A gearbox turns this part, which turns a belt pulley between two bearings. Distances are from the pulley's middle, in mm.

- Pulley: aluminium, 72 long, bore 22 H7, key 6 × 6 × 56. It must have no play when the drive reverses, and can be heated to 160 °C for fitting.
- Bearings: bore 20, 14 wide, inner faces at ±50, held outside by circlips DIN 471. On one side a loose spacer fills the gap to the pulley.
- Gearbox side: 19 h7 from the housing's recess at 70 out to 133.5, with a key 6 × 6 × 32 centred at 114.5.
- Other side: a cap closes the housing; end before 70.
- Load: 3,710 N from the belt, spread over its width of 70, and 32.5 N m, both ways, at up to 1,000 rpm.
- 2,000 a year.

The belt's load bends the shaft most at the pulley's middle: 1,855 × (57 − 17.5) = 73,300 N mm. Counting only the 18.5 mm circle left beside the keyseat, that is 118 N/mm². In the 19 mm end, 32.5 N m gives 44 N/mm² on the same basis. C45 carries both without heat treatment.

The shaft is turned from both ends, the keyseats are milled, and the seats are ground between centres, so that pulley, bearings and gearbox share one axis.

The pulley's seat is ground to 22.035 to 22.048, larger than the 22 mm bore, for a shrink fit without play. At 160 °C the bore grows by about 0.07 mm and slides on. A collar of 26 mm, from 36 to 50, stops the pulley on one side and the bearing on the other. The capped side has no collar, so the pulley can pass. The capped end stops at 69.

CAD program (FreeCAD, mm):

```python
"""Drive shaft."""

import math

import FreeCAD as App
import Part
from FreeCAD import Vector

SIDES = (-1, 1)
WIDTH = 145
FLANK = WIDTH / 2
LEAD = 0.5
PULLEY_W = 72
SLIP = 0.1  # play of pieces that are laid in
RECESS_DEPTH = 2.5
POCKET_W = 100
DRIVE_BEARING = (20, 47, 14, 28.6)  # 6204: bore, outside, width, inner ring
BEARING_Y = POCKET_W / 2
CLIP_Y = BEARING_Y + DRIVE_BEARING[2]
SHAFT_CLIP = (19, 24, 1.2)  # DIN 471 20
STUB_D, STUB_L = 19, 61  # shaft end 19 h7
SHAFT_TAIL, CENTRE_DEPTH = 69, 3.5  # centre holes of 60 degrees
JOURNAL_D, HUB_D, COLLAR_D = 20.01, 22, 26  # journals k5
HUB_SEAT_D = 22.04
HUB_START, JOURNAL_END, SHAFT_TIP = LEAD - PULLEY_W / 2, FLANK - RECESS_DEPTH, FLANK + STUB_L
KEY_B = 6
KEYSEAT_B = 5.98
KEYSEAT_DEPTH = 3.5
HUB_KEY_L, STUB_KEY_L, STUB_KEY_Y = 56, 32, 114.5
KEYSEATS = [(HUB_D, 0, HUB_KEY_L + 2 * SLIP), (STUB_D, STUB_KEY_Y, STUB_KEY_L + 2 * SLIP)]


def shaft_section(stock=0):
    """Radius and place along the axis, from the capped end; stock is what is left for grinding."""
    journal, hub, stub, collar = JOURNAL_D / 2 + stock, HUB_SEAT_D / 2 + stock, STUB_D / 2 + stock, COLLAR_D / 2
    return [(journal - LEAD - stock, -SHAFT_TAIL), (journal, LEAD + stock - SHAFT_TAIL), (journal, HUB_START), (hub - LEAD - stock, HUB_START), (hub, HUB_START + LEAD + stock),
            (hub, PULLEY_W / 2), (collar, PULLEY_W / 2), (collar, BEARING_Y), (journal, BEARING_Y),
            (journal, JOURNAL_END - LEAD - stock), (stub, JOURNAL_END - stock), (stub, SHAFT_TIP - 2 * LEAD - stock), (stub - 2 * LEAD - stock, SHAFT_TIP)]


def keyseat(x, at, length):
    """A round-ended slot along the shaft, from its floor at x outwards."""
    r = KEYSEAT_B / 2
    low, high = at - length / 2 + r, at + length / 2 - r
    a, b, c, d = Vector(x, -r, low), Vector(x, r, low), Vector(x, r, high), Vector(x, -r, high)
    wire = Part.Wire([
        Part.Arc(a, Vector(x, 0, low - r), b).toShape(),
        Part.LineSegment(b, c).toShape(),
        Part.Arc(c, Vector(x, 0, high + r), d).toShape(),
        Part.LineSegment(d, a).toShape(),
    ])
    return Part.Face(wire).extrude(Vector(KEY_B, 0, 0))


groove_w, centre = SHAFT_CLIP[2] + SLIP, CENTRE_DEPTH * math.tan(math.radians(30))
points = [(0, CENTRE_DEPTH - SHAFT_TAIL), (centre, -SHAFT_TAIL), *shaft_section(), (centre, SHAFT_TIP), (0, SHAFT_TIP - CENTRE_DEPTH)]
profile = Part.makePolygon([Vector(r, 0, z) for r, z in [*points, points[0]]])
shaft = Part.Face(profile).revolve(Vector(0, 0, 0), Vector(0, 0, 1), 360)

for s in SIDES:
    base = Vector(0, 0, s * (CLIP_Y + groove_w / 2) - groove_w / 2)
    groove = Part.makeCylinder(SHAFT_CLIP[0] / 2 + KEY_B, groove_w, base)
    groove = groove.cut(Part.makeCylinder(SHAFT_CLIP[0] / 2, groove_w, base))
    shaft = shaft.cut(groove)

for d, at, length in KEYSEATS:
    shaft = shaft.cut(keyseat(d / 2 - KEYSEAT_DEPTH, at, length))

result = shaft
Part.show(result)
```
